Infectious liquid from a test run, 1.5 L of it, is sucked into this bottle. A relief valve limits the suction to 0.2 bar. The user empties it and rinses it with dilute bleach.

It stands in an open bay, in a space 136 mm wide, 124 mm deep and 261 mm high. Hoses and a filter take up the rear left corner. The cap and its hose elbows need 32 mm above the bottle's rim.

The cap has a 54 x 3 mm thread, 6 mm long. Its skirt reaches 15.5 mm below the rim and is 67 mm across. It seals with a flat gasket, 40 to 54 mm across, on the rim. From the cap hang a dip tube and a float switch, reaching 14.8 mm from the axis. The float signals full at about 34 mm below the rim, and the waste must fit below that with some reserve.

500 a year.

Suction makes the shape: a round bottle carries outside pressure as plain compression, where flat sides would be drawn in. Round also leaves the bay's rear corner free for the hoses.

At 118 mm across and 224 mm high it fits the space, with 5 mm left over the elbows. Up to the float it holds π/4 x 112² x 187 = 1.84 L, or about 1.8 L after the rounded corners, against 1.5 L a run.

It is blown in HDPE, which stands dilute bleach. The wall is 3 mm. Counting no help from the ends, it buckles at about 2 x 800 MPa x (3 / 115)³ = 0.028 MPa, or 0.28 bar, still above the valve's 0.2 bar.

The base has a 12 mm radius and the shoulder 20 mm, so the plastic isn't stretched thin in corners. The neck's 48 mm bore passes float and dip tube easily and leaves a 3 mm rim for the gasket.

The part in CadQuery (millimetres):

```python
"""Waste bottle."""

import cadquery as cq

WASTE_D = 118
WASTE_H = 224
WASTE_SHOULDER = 191
WASTE_WALL = 3
NECK_D = 54


def outline(*corners):
    """A polygon of (x, z) or (x, z, fillet), as a wire on the XZ plane."""
    points = [cq.Vector(c[0], 0, c[1]) for c in corners]
    face = cq.Face.makeFromWires(cq.Wire.makePolygon(points, close=True))
    for x, z, radius in (c for c in corners if len(c) == 3):
        corner = cq.Vector(x, 0, z)
        vertex = min(face.Vertices(), key=lambda v: (v.Center() - corner).Length)
        face = face.fillet2D(radius, [vertex])
    return face.outerWire()


def waste_form(wall):
    """The round bottle's solid form, set in by a wall; a low step rings the neck."""
    r, neck, step = WASTE_D / 2, NECK_D / 2, WASTE_SHOULDER + 11.5
    profile = outline(
        (-wall, 0),
        (r, 0, 12),
        (r, WASTE_SHOULDER, 20),
        (neck + 6.5, step - 3.5, 1.5),
        (neck + 5, step, 3.5),
        (neck, step, 1.5),
        (neck, WASTE_H + wall),
        (-wall, WASTE_H + wall),
    )
    form = cq.Workplane("XZ").add(profile).toPending()
    if wall:
        form = form.offset2D(-wall, "intersection")
    return form.revolve(360, (0, 0, 0), (0, 1, 0))


result = waste_form(0).cut(waste_form(WASTE_WALL))
```
